This deck separates the two stacked cabinets of a hospital cleaning trolley. It is the floor of the upper one and the roof of the lower one. Datum: its centre.

- Four posts below and four above, at x = ±213, y = ±232 mm, each 49 (x) × 35 mm in outline.
- Each post ends in a spigot 28 mm long, 44 × 29 mm at its root. The faces across x taper by 0.6° each.
- Upper and lower post shoulders bear on the shelf 64 mm apart.
- Each spigot has 3.3 mm pilot holes in both x faces, 10 mm from the shoulder, at y = ±229.
- The pilots take countersunk 4.2 × 19 mm screws with 8 mm heads.
- 400 N of goods, spread evenly.
- Lifting the trolley pulls a joint with up to 50 N.
- Small bottles must not roll off.
- Daily wiping with detergent, alcohol and alkaline cleaners.
- 5,000 a year.

Load, wet cleaning and eight post joints in one piece point to an injection moulding in PP. The 64 mm between shoulders becomes a 3 mm floor with a 32 mm rim above and 29 mm below, so the rim retains bottles and also acts as a deep beam.

With posts 464 mm apart, the bending moment is 400 × 464/8 = 23 N m. The two end walls alone, taken at their 2.4 mm edges, have about 3,300 mm³ of section modulus: 7 MPa, well below PP's 25 MPa yield. A grid of 2.1 mm ribs, 23 mm deep, stiffens the floor.

The sockets are 44 × 30 mm and taper with the spigots, so these wedge along x and keep 0.5 mm a side at the mouth across y. Eight countersunk holes in the end walls meet the pilots, and a straight driver reaches them from outside. Two mould slides core them; everything else lies along the pull.

The model, in FreeCAD:

```python
"""Shelf. The origin is the middle of one end, on top of the floor; the brief's datum lies at x = 238."""

import FreeCAD as App
import Part
from FreeCAD import Vector
from math import atan2, degrees, radians, tan

WALL = 3
RIB = 2.1
ROOT_R = 1
DRAFT = 1
RIB_DRAFT = 0.6
HEAD_D = 8
SINK = 0.4
CLEAR = 4.8
WIDTH = 500
CABINET = 476
RIM, FLOOR, CORNER = 32, 3, 5
SHELF_RIBS, SHELF_BAYS, SOCKET = 26, 8, (44, 30)
SPRUE_D = 5.5
NOTCH_Y, NOTCH = 107, (14, 24)
SHELF_RIB_Y = (47, NOTCH_Y - (NOTCH[1] + WALL) / 2, NOTCH_Y + (NOTCH[1] + WALL) / 2, 167)  # shared with the trolley's top tray, where two back each notch; the shelf has no notches
POST_W = 49
POST_D = 35
POST_X, POST_Y = (25, CABINET - 25), 232
CROSS, WEB_Z = 10, 14.5  # a spigot's screws, from its shoulder and from the post's inner side, which faces y = 0
INNER_Y = POST_Y - POST_D / 2
SOCKETS = [(x, s * POST_Y) for x in POST_X for s in (-1, 1)]
POST_SCREW_Y = INNER_Y + WEB_Z


def outline(corners, z, inset=0):
    """A square-cornered plan at height z, moved in by inset; corners are (x, y, radius), counterclockwise."""
    ends, arcs = [], []
    for i, (x, y, r) in enumerate(corners):
        before, after = corners[i - 1], corners[(i + 1) % len(corners)]
        corner = Vector(x, y, z)
        back = (Vector(before[0], before[1], z) - corner).normalize()
        on = (Vector(after[0], after[1], z) - corner).normalize()
        turn = 1 if back.cross(on).z < 0 else -1  # -1 at an inner corner
        corner = corner + (back + on) * (turn * inset)
        arc = []
        if r:
            r -= turn * inset
            start = -on if turn > 0 else -back
            angle = degrees(atan2(start.y, start.x)) % 360
            arc = [Part.makeCircle(r, corner + (back + on) * r, Vector(0, 0, 1), angle, angle + 90)]
        ends.append((corner + back * r, corner + on * r))
        arcs.append(arc)
    edges = []
    for i, arc in enumerate(arcs):
        edges += [Part.makeLine(ends[i - 1][1], ends[i][0])] + arc
    return Part.Wire(edges)


def drafted(corners, z0, z1, draft=DRAFT):
    """Extrudes a plan from z0 to z1, narrowing on the way."""
    inset = abs(z1 - z0) * tan(radians(draft))
    return Part.makeLoft([outline(corners, z0), outline(corners, z1, inset)], True, True)


def pads(size, z0, z1, at, r=0, draft=DRAFT):
    """Rectangular pads, ribs or pockets, with corners of radius r."""
    dx, dy = size[0] / 2, size[1] / 2
    return [
        drafted([(x - dx, y - dy, r), (x + dx, y - dy, r), (x + dx, y + dy, r), (x - dx, y + dy, r)], z0, z1, draft)
        for x, y in at
    ]


def deck_hollow(way):
    """The room above (way 1) or below (-1) a deck's floor, clear of its socket blocks."""
    x0, x1 = WALL, POST_X[0] + POST_W / 2
    x2, x3 = CABINET - x1, CABINET - x0
    y1, y2 = INNER_Y, WIDTH / 2 - WALL
    block_r, r = 2.4, 1.5
    plan = [
        (x1, -y2, r),
        (x2, -y2, r),
        (x2, -y1, block_r),
        (x3, -y1, r),
        (x3, y1, r),
        (x2, y1, block_r),
        (x2, y2, r),
        (x1, y2, r),
        (x1, y1, block_r),
        (x0, y1, r),
        (x0, -y1, r),
        (x1, -y1, block_r),
    ]
    hollow = drafted(plan, way * RIM, min(way * FLOOR, 0), RIB_DRAFT)
    if way > 0:
        hollow = hollow.makeFillet(ROOT_R, [e for e in hollow.Edges if e.BoundBox.ZMax < 1])
    return hollow


def cross_screws(way):
    """The screws that pass through a deck's end walls into its upper (way 1) or lower (-1) sockets; z points out of the head."""
    face = (RIM - CROSS) * tan(radians(DRAFT)) + SINK
    return [
        App.Placement(
            Vector(x, s * POST_SCREW_Y, way * (RIM - CROSS)),
            App.Rotation(Vector(0, 0, 1), Vector(out, 0, 0)),
        )
        for x, out in ((face, -1), (CABINET - face, 1))
        for s in (-1, 1)
    ]


def countersink(depth, above):
    """A moulded hole for a countersunk screw, with z = 0 on top of the head."""
    profile = Part.makePolygon([
        Vector(0, 0, -depth),
        Vector(CLEAR / 2, 0, -depth),
        Vector(CLEAR / 2, 0, (CLEAR - HEAD_D) / 2),
        Vector(HEAD_D / 2 + 0.1, 0, 0.1),
        Vector(HEAD_D / 2 + 0.1, 0, above),
        Vector(0, 0, above),
        Vector(0, 0, -depth),
    ])
    return Part.Face(profile).revolve(Vector(0, 0, 0), Vector(0, 0, 1), 360)


across = [(CABINET / 2, 0)] + [(CABINET / 2, s * y) for y in SHELF_RIB_Y for s in (-1, 1)]
along = [(k * CABINET / SHELF_BAYS, 0) for k in range(1, SHELF_BAYS)]

upper = pads((CABINET, WIDTH), 0, RIM, [(CABINET / 2, 0)], CORNER)[0]
lower = pads((CABINET, WIDTH), 0, -RIM, [(CABINET / 2, 0)], CORNER)[0]
deck = upper.fuse(lower).removeSplitter()
deck = deck.cut(deck_hollow(1)).cut(deck_hollow(-1))
screw = countersink(WALL, 1)
for way in (-1, 1):
    for socket in pads(SOCKET, way * RIM, min(way * FLOOR, 0), SOCKETS, 1, RIB_DRAFT):
        deck = deck.cut(socket)
    for place in cross_screws(way):
        hole = screw.copy()
        hole.Placement = place
        deck = deck.cut(hole)

# Ribs and the sprue's stub
sprue = Part.makeCone(
    SPRUE_D / 2,
    SPRUE_D / 2 - (RIM - FLOOR) * tan(radians(RIB_DRAFT)),
    RIM - FLOOR,
    Vector(CABINET / 2, 0, -FLOOR),
    Vector(0, 0, -1),
)
deck = deck.multiFuse(
    [sprue]
    + pads((CABINET - 4, RIB), -FLOOR, -SHELF_RIBS, across, draft=RIB_DRAFT)
    + pads((RIB, WIDTH - 4), -FLOOR, -SHELF_RIBS, along, draft=RIB_DRAFT)
).removeSplitter()

result = deck
Part.show(result)
```
